Design the sheet for the stator teeth of a small ten-pole servo motor that turns at up to 6,000 r/min. Twelve equal stacks, each about 37.5 mm long, are wound singly, then closed into a ring and welded along the outside of their joints. The ring is 35 mm outside, to fit a bored frame that the welds must not touch, and 21.2 mm inside, round a 20.6 mm rotor.

Each coil has 56 turns of 0.3 mm wire and needs the room between 11.25 and 15.6 mm from the motor's axis. At both ends of the stack an insulator presses an oblong peg, 1.24 x 0.84 mm, into the sheet on the tooth's centreline, 16.55 mm from the axis. Sheets must reach the winders as firm stacks of 107, the last of each being an end sheet, a separate part made in the same die. The motor makes 0.95 N m at peak, and 127 million sheets are needed a year.

Five pole pairs at 100 turns a second make the field alternate at 500 Hz, so I take 0.35 mm M270-35A steel: eddy losses grow with thickness squared, and 0.5 mm would double them. At this volume it is pierced and blanked in one progressive die.

The sheet is a T covering 30°. The tooth is 2.6 mm wide, which leaves the rest of the slot to copper, and its shoe spreads to 4.6 mm to gather the rotor's field. The back is 1.9 mm thick at the tooth but only 1.15 mm at the joints. That is under half the tooth's width, so the joints saturate first at peak torque.

Two half-sheared studs, 0.8 mm across and 0.2 mm high, lock each sheet to the next in the die. The end sheet is pierced through in their place: it takes its neighbour's studs but has none of its own, so the stacks come apart and no stud stands out under an insulator. A tongue of 0.3 mm radius keys neighbouring segments together. Notches 0.2 mm deep at the joints keep the welds below the outside. The 1.2 x 0.8 mm hole grips the insulator's peg by 0.04 mm.

The model, in CadQuery:

```python
"""Lamination."""

import math
import cadquery as cq

TEETH, STATOR_D, STATOR_BORE = 12, 35, 21.2
SHEET_T = 0.35
TOOTH_W, SHOE_W, SHOE_Y, YOKE_Y = 2.6, 4.6, 11.25, 15.6
TONGUE_R, TONGUE_AT, WELD_NOTCH_DEPTH, WELD_NOTCH_ARC = 0.3, 16.7, 0.2, 2
INTERLOCKS, INTERLOCK_D, INTERLOCK_H, INTERLOCK_FIT = [(0, 11.8), (0, 15)], 0.8, 0.2, 0.01
PEG = (1.2, 0.8, 0.2)
PEG_Y = 16.55
SHOE_TIP_Y = math.sqrt(STATOR_BORE**2 - SHOE_W**2) / 2


def polar(radius, degrees):
    return radius * math.cos(math.radians(degrees)), radius * math.sin(math.radians(degrees))


def sheet_blank():
    """A T with a notch at each end of its back, so that the welds between the poles lie under the ring's outside."""
    edge, back = 180 / TEETH, 180 / TEETH - WELD_NOTCH_ARC
    joint_r = YOKE_Y / math.cos(math.radians(edge))
    right, left = [
        [polar(STATOR_D / 2, 90 - side * back), polar(STATOR_D / 2 - WELD_NOTCH_DEPTH, 90 - side * edge),
         polar(joint_r, 90 - side * edge), (side * TOOTH_W / 2, YOKE_Y), (side * TOOTH_W / 2, SHOE_Y),
         (side * SHOE_W / 2, SHOE_Y), (side * SHOE_W / 2, SHOE_TIP_Y)]
        for side in (1, -1)
    ]
    blank = (
        cq.Workplane("XY")
        .moveTo(*right[0])
        .threePointArc((0, STATOR_D / 2), left[0])
        .polyline(left[1:], includeCurrent=True)
        .threePointArc((0, STATOR_BORE / 2), right[-1])
        .polyline(right[-2:0:-1], includeCurrent=True)
        .close()
        .extrude(SHEET_T)
        .edges("|Z")
        .filter(lambda e: abs(e.Center().x) < SHOE_W / 2 + 0.1)
        .fillet(SHEET_T / 2)
    )
    # a tongue on one joint face keys into the next segment
    tongue = cq.Workplane("XY").moveTo(*polar(TONGUE_AT, 90 - edge)).circle(TONGUE_R).extrude(SHEET_T)
    groove = cq.Workplane("XY").moveTo(*polar(TONGUE_AT, 90 + edge)).circle(TONGUE_R + 0.02).extrude(SHEET_T)
    width, height, radius = PEG
    peg_hole = (
        cq.Workplane("XY")
        .center(0, PEG_Y)
        .rect(width, height)
        .extrude(SHEET_T)
        .edges("|Z")
        .fillet(radius)
    )
    return blank.union(tongue).cut(groove).cut(peg_hole)


dimples = cq.Workplane("XY").pushPoints(INTERLOCKS).circle(INTERLOCK_D / 2).extrude(INTERLOCK_H)
bosses = (
    cq.Workplane("XY")
    .workplane(offset=SHEET_T)
    .pushPoints(INTERLOCKS)
    .circle((INTERLOCK_D + INTERLOCK_FIT) / 2)
    .extrude(INTERLOCK_H)
)

result = sheet_blank().cut(dimples).union(bosses)
```
